A laser scanner looks out through an open slot between the base and the cabinet of a delivery robot. Four posts hold the cabinet up across that slot. Datum: robot's middle on the floor; travel toward +y.

- Below: steel deck, 4.76 mm thick, top face z = 183. Above: steel plate, 1.9 mm thick, underside z = 268. Both have 5.5 mm holes at (±180, -102) and (±180, 100), reached only from their far sides.
- The scanner stands at (0, 150); the posts should hide little of its view.
- Load: about 550 N of cabinet and goods on the four, and a level push of 100 N, 657 mm above the deck.
- Room: each post passes through a 17.9 mm hole in the base's plastic shell. Visible in the slot, so dark and plain.
- 8,000 a year.

Each post only has to keep two plates 85 mm apart and hide as little as possible. A plain round bar does that. It is 15.9 mm 6061 aluminium, a stock size, so only the ends need work.

The push makes 66 N m. Over the 202 mm between front and rear pairs, that is 163 N a post, next to about 140 N of dead weight. Bending from 25 N a post is about 3 MPa. Strength would allow a thinner bar, but this end face gives the thin upper plate a broad seat round its 5.5 mm hole and keeps the joint from rocking.

Both ends are faced square and tapped M5, 12 mm deep in 17 mm holes, because screws can only come from beyond the plates. Both ends are alike, so a post can't go in upside down. Black powder coat makes it recede in the slot. The threads and end faces are masked, so that the screws run in and the plates clamp on bare metal.

The model, in CadQuery:

```python
"""Pillar, drawn upright on its own axis. Its lower end is at z = 0 here, and stands on the deck at z = 183 in the robot."""

import math
import cadquery as cq

SLOT_Z = 268
TAPPED = 12
DRILLED = 17
PILLAR_D = 15.875
DECK_Z = 183


def tan(angle):
    return math.tan(math.radians(angle))


def turned(*profile):
    """A solid of revolution about z, from corners (radius, z)."""
    return cq.Workplane("XZ").polyline(profile).close().revolve(360, (0, 0), (0, 1))


def rod_end(d, thread, tapped=TAPPED, drilled=DRILLED):
    """The section of a chamfered end with its tapped hole."""
    core = {4: 3.3, 5: 4.2}[thread] / 2
    return [(0, drilled), (core, drilled - core / tan(59)), (core, tapped), (thread / 2, tapped), (thread / 2, 0), (d / 2 - 0.5, 0), (d / 2, 0.5)]


PILLAR_LONG = SLOT_Z - DECK_Z
d = PILLAR_D
long = PILLAR_LONG
thread = 5

half = rod_end(d, thread)
result = turned(*half, *((x, long - z) for x, z in reversed(half)))
```
